A workshop cart is pushed by a horizontal tube, 28.6 mm in diameter with a 2 mm wall, held in front of two upright posts by one bracket at each post: 600 brackets a year. The tube's axis is 52 mm from the post's flat front face, which is 40 mm wide. An M8 x 20 screw comes out of the post, level with the tube's axis, and stands 15.7 mm proud of that face. An M5 x 14 screw comes out of the tube's wall toward the post and stands about 11 mm proud. Someone may lean on the tube, which puts 250 N downward on each bracket, and gloved hands must fit behind it.

Both screws point into the bracket, so a solid block with a thread at each end is enough. Acetal is warm to the hand, needs no paint and takes threads well. It is milled.

One end is hollowed to the tube's radius, so the tube lies in a saddle and cannot roll on its single screw. The other end is flat, 26 mm high and 24 mm wide, inside the post's 40 mm. Between tube and post, 37.7 mm stays free for fingers.

The M8 thread is 18 mm deep and the M5 thread 13 mm, so both screws tighten before they bottom. With 250 N at 52 mm, the M8 screw pulls with about 13,000 / 13 = 1000 N. Over 15.7 mm of thread that is roughly 3 MPa of shear, little for acetal.

CAD program (CadQuery, mm):

```python
"""Handle arm."""

import math
import cadquery as cq

PITCH = {2: 0.4, 2.5: 0.45, 3: 0.5, 4: 0.7, 5: 0.8, 6: 1, 8: 1.25, 10: 1.5, 12: 1.75, 16: 1, 18: 1, 20: 1.5}
TAP_DRILL = {2: 1.6, 2.5: 2.05, 3: 2.5, 4: 3.3, 5: 4.2, 6: 5, 8: 6.8, 10: 8.5, 12: 10.2, 16: 15, 18: 17, 20: 18.5}
PROFILE = 40
HANDLE_REACH = 72
HANDLE_D = 28.575


def tapped_bore(x, along, d, depth):
    """A tapped hole's tool on the x axis, from x towards +x (along = 1) or -x (along = -1)."""
    r, core, deep = d / 2, TAP_DRILL[d] / 2, depth + 2 * PITCH[d]
    tip = deep + core * math.tan(math.radians(20))
    shape = [(0, 0), (r, 0), (r, depth), (core, depth), (core, deep), (0, tip)]
    return (
        cq.Workplane("XY")
        .polyline([(x + along * h, radius) for radius, h in shape])
        .close()
        .revolve(360, (0, 0, 0), (1, 0, 0))
    )


HALF = PROFILE / 2


def make_handle_arm():
    """The tube's axis is z."""
    return (
        cq.Workplane("XY")
        .polyline([(8.5, -11), (HANDLE_REACH - HALF, -13), (HANDLE_REACH - HALF, 13), (8.5, 11)])
        .close()
        .extrude(12, both=True)
        .cut(cq.Workplane("XY").circle(HANDLE_D / 2).extrude(15, both=True))
        .cut(tapped_bore(HANDLE_REACH - HALF, -1, 8, 18))
        .cut(tapped_bore(HANDLE_D / 2 - 0.3, 1, 5, 13))
    )


result = make_handle_arm()
```
